A clear acrylic jar on an underwater vehicle collects animals that are sucked in through a hose. It needs a lid that also takes the hose. The jar's mouth and axis are the datum.

- Jar: 165.1 mm outside, bored to 157 mm for the first 15 mm.
- Two M5 tie rods, opposite each other and 92 mm from the axis, pull the lid down. Seen from above, one stands 38° clockwise from the middle of the flap's two screws.
- The hose has a 90 mm bore and a plain cuff 40 mm long, held by a band clip.
- Animals up to 70 mm across must pass.
- A rubber flap, 94 mm across, closes the passage from below. Two M4 screws hold it, 28 mm apart on a line that passes 58 mm from the axis.
- Trapped air must escape at launch, with little loss of suction.
- Suction is about 0.1 bar. The lid comes off after every dive, cold or warm.
- Five a year.

Round steps on one axis make this a turned part. Acetal doesn't corrode, takes M4 threads for a light flap, and slides into the acrylic without scoring it.

The plug is 156.4 mm across and 14 mm deep. Its 0.3 mm of play all round allows for acetal growing more than acrylic in the heat. A 3.53 mm O-ring bridges the gap. With 2.7 mm between groove floor and jar it is squeezed by about a quarter.

The hose spigot is 88.9 mm outside and 40 mm long, to suit the cuff. Its 80 mm bore passes the animals and leaves a 4.4 mm wall under the clip. The flap overlaps this bore by 7 mm all round.

The 203.2 mm flange reaches past the tie rods, which go through 5.5 mm holes. One 3 mm vent, 64 mm from the axis, opens inside the jar but clear of the flap. Its area is under 0.2% of the bore's, so it costs little suction.

CAD program (CadQuery, mm):

```python
"""Jar lid."""

from math import cos, radians, sin
import cadquery as cq

HULL_GROOVE_W = 4.5
HULL_GROOVE_DEPTH = 2.7
JAR_LID_D = 203.2
JAR_LID_T = 26
JAR_SPIGOT = 14
JAR_PLAY = 0.3
TIE_ROD_R = 92
PIPE_D = 88.9
HOSE_CUFF = 40
VENT_D = 3
JAR_VENT_R = 64
PITCH = {2: 0.4, 2.5: 0.45, 3: 0.5, 4: 0.7, 5: 0.8, 6: 1, 8: 1.25, 10: 1.5, 12: 1.75}
CLEAR = {2: 2.4, 3: 3.4, 4: 4.5, 5: 5.5, 6: 6.6, 8: 9}


def tapped(size, thread):
    """A tapped hole, drilled three pitches deeper than its thread."""
    pitch = PITCH[size]
    d = round(size - pitch + 0.01, 1)
    depth = thread + 3 * pitch
    return (
        cq.Workplane("XZ")
        .polyline([(0, 0), (size / 2, 0), (size / 2, thread), (d / 2, thread), (d / 2, depth), (0, depth + 0.3 * d)])
        .close()
        .revolve(360, (0, 0), (0, 1))
    )


def polar(r, angle):
    return (r * cos(radians(angle)), r * sin(radians(angle)))


def groove(r, z, width, depth):
    """The corners of a groove about z in an outside of radius r, going up."""
    return [(r, z - width / 2), (r - depth, z - width / 2), (r - depth, z + width / 2), (r, z + width / 2)]


JAR_SEAT_R = 78.5
TIE_ROD_AT = [polar(TIE_ROD_R, a) for a in (52, 232)]
FLAP_SCREWS = ((-14, -58), (14, -58))

r, top = JAR_SEAT_R - JAR_PLAY, JAR_LID_T + HOSE_CUFF
section = [
    (40, -JAR_SPIGOT + 0.5),
    (40 + 0.5, -JAR_SPIGOT),
    (r - 1, -JAR_SPIGOT),
    (r, -JAR_SPIGOT + 1),
    *groove(r, -JAR_SPIGOT / 2, HULL_GROOVE_W, HULL_GROOVE_DEPTH - JAR_PLAY),
    (r, 0),
    (JAR_LID_D / 2 - 1, 0),
    (JAR_LID_D / 2, 1),
    (JAR_LID_D / 2, JAR_LID_T - 2),
    (JAR_LID_D / 2 - 2, JAR_LID_T),
    (PIPE_D / 2, JAR_LID_T),
    (PIPE_D / 2, top - 1.5),
    (PIPE_D / 2 - 1.5, top),
    (40 + 1, top),
    (40, top - 1),
]

part = (
    cq.Workplane("XZ")
    .polyline(section)
    .close()
    .revolve(360, (0, 0), (0, 1))
    .copyWorkplane(cq.Workplane("XY", origin=(0, 0, JAR_LID_T)))
    .pushPoints(TIE_ROD_AT)
    .hole(CLEAR[5])
    .copyWorkplane(cq.Workplane("XY", origin=(0, 0, JAR_LID_T)))
    .pushPoints([polar(JAR_VENT_R, 180)])
    .hole(VENT_D)
)

flap_tap = tapped(4, 10)
for x, y in FLAP_SCREWS:
    part = part.cut(flap_tap.translate((x, y, -JAR_SPIGOT)))

result = part
```
